- Holds a floor scrubber's computer, wheel driver and two circuit boards upright between a shelf and a deck.
- Datum: the mounting face on the machine's centre line, at the shelf's top; x sideways, z up.
- Deck underside: z 317.
- Fixing points, all 17 mm ahead of the face: M5 threads in the shelf at x ±115; 5.5 mm holes in the deck at x ±40, screwed from above.
- Shelf and deck end 32 mm ahead of the face. Tanks stand 12 mm behind it.
- Computer (950 g, 30 W, no fan): M4 at x −129 and 5, z 228.
- Wheel driver (430 g): M4 at x −129 and 5, z 93.
- Boards, 120 × 116: M3 holes 110 × 106 apart, centred on x 76, z 88 and 223, 9 mm off the face.
- All units are fitted from the front only.
- Damp air. 100 a year.

With tanks 12 mm behind, nobody can hold a nut there. So every thread is pressed into the sheet: clinch nuts for the units and standoffs for the boards.

The panel is 3 mm aluminium 5052-H32, laser cut and flanged forward at both ends. Aluminium spreads the fanless computer's 30 W, and the panel weighs about 0.8 kg where steel would weigh 2.2 kg. Behind it 9 mm stay free, enough for nuts that stand out 2 mm.

It is 280 mm wide, which holds the two columns of units side by side, and 317 mm high, so it just fills the gap. The flanges reach 28 mm ahead of the face and stop inside the edges of shelf and deck. The lower one has plain 5.5 mm holes, since the shelf has the threads; the upper one has clinch nuts, since its screws come from above. At the top the sheet narrows to a neck 110 mm wide, which carries the two upper fixings.

The part in FreeCAD (millimetres):

```python
"""Electronics panel, drawn in the machine's coordinates: the brief's datum lies at x 0, y -212, z 347, and the front is toward -y."""

import FreeCAD as App
import Part
from FreeCAD import Vector

R = 330
SHEET_T = 3
SHELF_Z = 343
SHELF_T = 4
SHELF_TOP = SHELF_Z + SHELF_T
TANK_H = 310
TANK_TOP = SHELF_TOP + TANK_H
PAD_GAP = 7
TOP_Z = TANK_TOP + PAD_GAP
TOP_FACE = TOP_Z + SHEET_T
RACK_Y, RACK_W, RACK_FLANGE, RACK_NECK, RACK_SCREW_Y, RACK_SCREW_X = -212, 280, -240, 110, -229, (115, 40)
BOARD_T = 1.6
BOARD_HOLES = (110, 106)
STANDOFF_L = 12
COMPUTER, DRIVER = (120, 112, 48), (120, 97, 31)
EAR, EAR_T = 7, 3
CLEAR = {3: 3.4, 4: 4.5, 5: 5.5, 6: 6.6, 8: 9, 10: 11}  # ISO 273 medium
CLINCH = {4: (5.4, 7.9, 2), 5: (6.4, 8.7, 2), 6: (8.7, 11, 4)}  # self-clinching nuts: hole, body, height
SIDES = (1, -1)


def pos(x, y, z):
    return App.Placement(Vector(x, y, z), App.Rotation())


def grid(place, x, y):
    return [place * pos(i * x / 2, j * y / 2, 0) for i in SIDES for j in SIDES]


def ear_places(size):
    return [pos(side * (size[0] / 2 + EAR), 0, EAR_T) for side in SIDES]


RACK = App.Placement(Vector(0, RACK_Y, 0), App.Rotation(Vector(1, 0, 0), 90))
RACK_SCREWS = [pos(s * x, RACK_SCREW_Y, z) for x, z in zip(RACK_SCREW_X, (SHELF_TOP + SHEET_T, TOP_FACE)) for s in SIDES]
BOARDS = [RACK * pos(76, z, STANDOFF_L - SHEET_T) for z in (435, 570)]
BOARD_SCREWS = [p for board in BOARDS for p in grid(board * pos(0, 0, BOARD_T), *BOARD_HOLES)]
UNITS = {
    "Computer": (RACK * pos(-62, 575, 0), COMPUTER),
    "Wheel driver": (RACK * pos(-62, 440, 0), DRIVER),
}
PANEL_UNIT_SCREWS = [place * ear for place, size in UNITS.values() for ear in ear_places(size)]


def drills(places, d, depth=20, above=None):
    """Round bars that reach from above each place down into it."""
    above = depth if above is None else above
    bar = Part.makeCylinder(d / 2, depth + above, Vector(0, 0, -depth))
    return [bar.transformed(place.toMatrix()) for place in places]


def round_back(box, radius):
    """The box with its two long back edges rounded."""
    back = box.BoundBox.Center.y + box.BoundBox.YLength / 2
    edges = [e for e in box.Edges if abs(e.CenterOfMass.y - back) < 0.01 and abs(e.CenterOfMass.x) < 0.01]
    return box.makeFillet(radius, edges)


# Bent sheet: inner bend radius SHEET_T + 1
bend = SHEET_T + 1
outside = Part.makeBox(RACK_W, RACK_Y + SHEET_T - RACK_FLANGE, TOP_Z - SHELF_TOP, Vector(-RACK_W / 2, RACK_FLANGE, SHELF_TOP))
inside = Part.makeBox(
    RACK_W + 20,
    RACK_Y - RACK_FLANGE + 10,
    TOP_Z - SHELF_TOP - 2 * SHEET_T,
    Vector(-RACK_W / 2 - 10, RACK_FLANGE - 10, SHELF_TOP + SHEET_T),
)
panel = round_back(outside, bend + SHEET_T).cut(round_back(inside, bend))

# Upper corners, cut away on both sides of the neck
for s in SIDES:
    corner = Part.makeBox(RACK_W, R, 40, Vector(s * (RACK_NECK + RACK_W) / 2 - RACK_W / 2, -R, TOP_Z - 20))
    corner = corner.makeFillet(5, [e for e in corner.Edges if abs(e.CenterOfMass.y + R / 2) < 0.01])
    panel = panel.cut(corner)

holes = drills(RACK_SCREWS[:2], CLEAR[5], 8, 2) + drills(RACK_SCREWS[2:], CLINCH[5][0], 8)
holes += drills(PANEL_UNIT_SCREWS, CLINCH[4][0], 10) + drills(BOARD_SCREWS, 4.2)
panel = panel.cut(holes)

result = panel.removeSplitter()
Part.show(result)
```
